To lock a pair of tongs shut, this piece slides along their midline on a fixed 5 mm tube (the datum) and stands between the arms' two tails, whose ends stand 19.4 mm apart and 13.8 mm behind the tube when the tips meet, or 0.1 mm less in a hard squeeze. With the arms open those ends close in to 5.6 mm from the midline, 15.9 mm back, and may swing 2 degrees further. It runs between two 17 mm guide discs 1.1 mm apart, carries a soft pull ring of 23 mm outside and 10 mm inside, centred 28.5 mm back when unlocked, must stay at either end of its travel until moved with at most 25 N, and withstands 28 N from each tail, a 70 N pull and a 25 N sideways knock. It goes through dishwashers, and 200,000 pieces are needed a year.

A flat stamping can do all of this if it is springy, so I take hard-rolled 301 strip, 1 mm thick, with 0.1 mm of play between the discs.

The locking part is 19.3 mm wide, to enter even during a hard squeeze. Its edges are parallel, so the tails cannot drive it out. Behind them it tapers to clear the open tails, then widens into an eye for the ring.

A slot gives 14 mm of travel, enough to put about 2.5 mm of parallel edge past the tails. Its solid round ends are the stops.

Beside the slot I cut two fingers, 1.5 mm wide and 12.5 mm long, pointing opposite ways. Each has a nose that the tube lifts by 0.25 mm, so one holds the plate in and the other holds it out. As a simple beam a finger sees 24 N and 760 MPa, which hard 301 stands. Rails 4 mm wide remain outside the cuts for the discs to guide.

The model, in CadQuery:

```python
"""Lock plate."""

from math import atan2, cos, degrees, radians, sin, sqrt
import cadquery as cq

SHEET = 0.9
SPREAD = 17.5  # each open arm, from the middle
WEB = 11  # pivot to the back of the web
TAIL, TIP = 13.5, 286
PIVOT_HOLE = 4.1
RIVET_D = 4
BUSH_D = 5
PLATE_T = 1
STROKE, PLATE_FRONT, PLATE_R = 14, 19.5, 1.5
SLOT_PLAY = 0.15
SEAT_D = BUSH_D + SLOT_PLAY
SHOULDER = 2.5  # where the taper starts
OVERSWING = 2  # degrees that each arm may fly past its stop before its tail meets the taper
RING_AT = 28.5
EYE_D, EYE_HOLE = 19, 14
FINGER_W, RELIEF, PUNCH_R = 1.5, 1.5, 0.5
DETENT, NOSE_R, NOSE_PRESS = 0.25, 1, 0.04  # the nose's lift as the bushing passes, its radius, its lift when seated
RAMP = 3.5  # degrees of lead-in, from the middle of the slot to each nose
NOSE_X = BUSH_D - DETENT - SEAT_D / 2 + NOSE_R
NOSE_Y = STROKE / 2 - sqrt((BUSH_D / 2 + NOSE_R - NOSE_PRESS) ** 2 - NOSE_X**2)  # from the middle of the slot
RELIEF_X = (SEAT_D + RELIEF) / 2 + FINGER_W
FINGER_ROOT = (RELIEF - STROKE) / 2
SLOT_MIDDLE = (0, -STROKE / 2, 0)
INSIDE = WEB - SHEET
TIP_DROP = 8.3  # inner edge of the tip, below the pivot
SWING = SPREAD - degrees(atan2(TIP_DROP, TIP))


def tail_end(spread):
    """Where the end of a web bears on the lock plate."""
    a = radians(spread)
    return cq.Vector(INSIDE * cos(a) - TAIL * sin(a), INSIDE * sin(a) + TAIL * cos(a))


PLATE_W = round(2 * tail_end(SPREAD - SWING).x - (PIVOT_HOLE - RIVET_D), 1)


def lock_slot():
    """Its round ends are the lock's two stops; a ramp and a nose stand before each."""
    noses = [
        cq.Location((0, 0, 0), (0, 0, 1), angle) * cq.Location((NOSE_X, NOSE_Y, 0))
        for angle in (0, 180)
    ]
    ramp = [(0, 0), (-NOSE_R, 0), (-NOSE_R, -STROKE), (0, -STROKE), (0, 0)]
    slot = (
        cq.Sketch()
        .slot(STROKE + BUSH_D - SEAT_D, SEAT_D, angle=90)
        .push(noses)
        .circle(NOSE_R, mode="s")
        .polygon(ramp, angle=RAMP, mode="s")
        .reset()
        .vertices()
        .filter(lambda v: abs(v.X) > BUSH_D / 2 and abs(v.Y) < STROKE / 2 - PUNCH_R)
        .fillet(PUNCH_R)
        .reset()
    )
    return cq.Workplane("XY").placeSketch(slot).extrude(PLATE_T, both=True).translate(SLOT_MIDDLE)


def relief_cuts():
    """Each runs from a seat round the back of a finger"""
    r = RELIEF / 2
    bend = r + PUNCH_R
    top = STROKE / 2
    cut = (
        cq.Workplane("XY")
        .moveTo(RELIEF, top + r)
        .lineTo(RELIEF_X - bend, top + r)
        .tangentArcPoint((RELIEF_X + r, top - bend), relative=False)
        .lineTo(RELIEF_X + r, FINGER_ROOT)
        .tangentArcPoint((RELIEF_X - r, FINGER_ROOT), relative=False)
        .lineTo(RELIEF_X - r, top - bend)
        .tangentArcPoint((RELIEF_X - bend, top - r), relative=False)
        .lineTo(RELIEF, top - r)
        .tangentArcPoint((RELIEF, top + r), relative=False)
        .close()
        .extrude(PLATE_T, both=True)
    )
    return cut.union(cut.rotate((0, 0, 0), (0, 0, 1), 180)).translate(SLOT_MIDDLE)


neck = tail_end(SPREAD + OVERSWING)
neck_end = neck + (neck - cq.Vector(PLATE_W / 2, SHOULDER)) * 0.5

# Parallel locking edges, taper, neck and the eye inside the ring
side = [(PLATE_W / 2, -PLATE_FRONT), (PLATE_W / 2, SHOULDER), (neck_end.x, neck_end.y)]
outline = side + [(0, RING_AT)] + [(-x, y) for x, y in reversed(side)]
eye = cq.Workplane("XY", origin=(0, RING_AT, 0))
plate = (
    cq.Workplane("XY")
    .polyline(outline)
    .close()
    .extrude(PLATE_T / 2, both=True)
    .union(eye.circle(EYE_D / 2).extrude(PLATE_T / 2, both=True))
    .edges("|Z")
    .filter(lambda e: e.Center().y < RING_AT - 1)
    .fillet(PLATE_R)
    .cut(eye.circle(EYE_HOLE / 2).extrude(PLATE_T, both=True))
    .cut(lock_slot())
    .cut(relief_cuts())
)

result = plate
```
